Needed: 1,000 a year, to close the open vacuum channels in a gripper's manifold plate.

Datum: centre of the manifold plate, which measures 285 × 170 mm.
- Below: channels 12 mm wide, four lengthwise at y = ±21 and ±63 and one across at x = 0. The faces are joined with flange sealant.
- Above: the flat underside of a vacuum generator, 100 mm wide, with a Ø12 port at the centre and an O-ring of 16 mm bore round it.
- Four M6 screws at (±42, ±42) pass through to the generator.
- Four M4 × 16 screws at (±127.5, ±42) come up through 12 mm of manifold plate and pull the lid down. Nothing may stand up above it.
- 0.6 bar of vacuum; the M6 screws carry a 245 N load. The piece counts against the robot's payload.

Vacuum hardly loads the lid: 0.06 MPa over a 12 mm channel is less than 1 N per millimetre of length. The thickness comes from the screws. An M4 × 16 through 12 mm of plate leaves 4 mm, so a 4 mm lid gives it one diameter of thread and the tip ends flush. A thinner lid would let it stand out.

The lid is therefore tapped M4 itself, and no nuts stand on top. The M6 holes are 6.6 mm clear, and the centre hole is Ø12 like the port, so a flat ring remains under the 16 mm O-ring.

The outline repeats the manifold's 285 × 170 mm, which covers all the sealing land. I laser cut it from 6061-T6, tap the four holes and tumble it.

CAD program (FreeCAD, mm):

```python
"""Channel lid."""

import FreeCAD as App
import Part
from FreeCAD import Vector

CLEAR = {3: 3.4, 4: 4.5, 5: 5.5, 6: 6.6, 8: 9, 10: 11, 12: 13.5, 16: 17.5}
GENERATOR = dict(screws=(84, 84), m=6, port=12)
CUP_PLATE = dict(l=285, w=170, lid=4, corner=4, screws=(255, 84), m=4)


def grid_spots(across, along):
    return [(i * across / 2, j * along / 2) for i in (-1, 1) for j in (-1, 1)]


p = CUP_PLATE
lid = Part.makeBox(p["l"], p["w"], p["lid"], Vector(-p["l"] / 2, -p["w"] / 2, 0))
corners = [e for e in lid.Edges if e.BoundBox.ZLength > p["lid"] / 2]
lid = lid.makeFillet(p["corner"], corners)

holes = []
for diameter, spots in (
    (GENERATOR["port"], [(0, 0)]),
    (CLEAR[GENERATOR["m"]], grid_spots(*GENERATOR["screws"])),
    (p["m"], grid_spots(*p["screws"])),
):
    for x, y in spots:
        holes.append(Part.makeCylinder(diameter / 2, p["lid"] + 2, Vector(x, y, -1)))

result = lid.cut(holes)
Part.show(result)
```
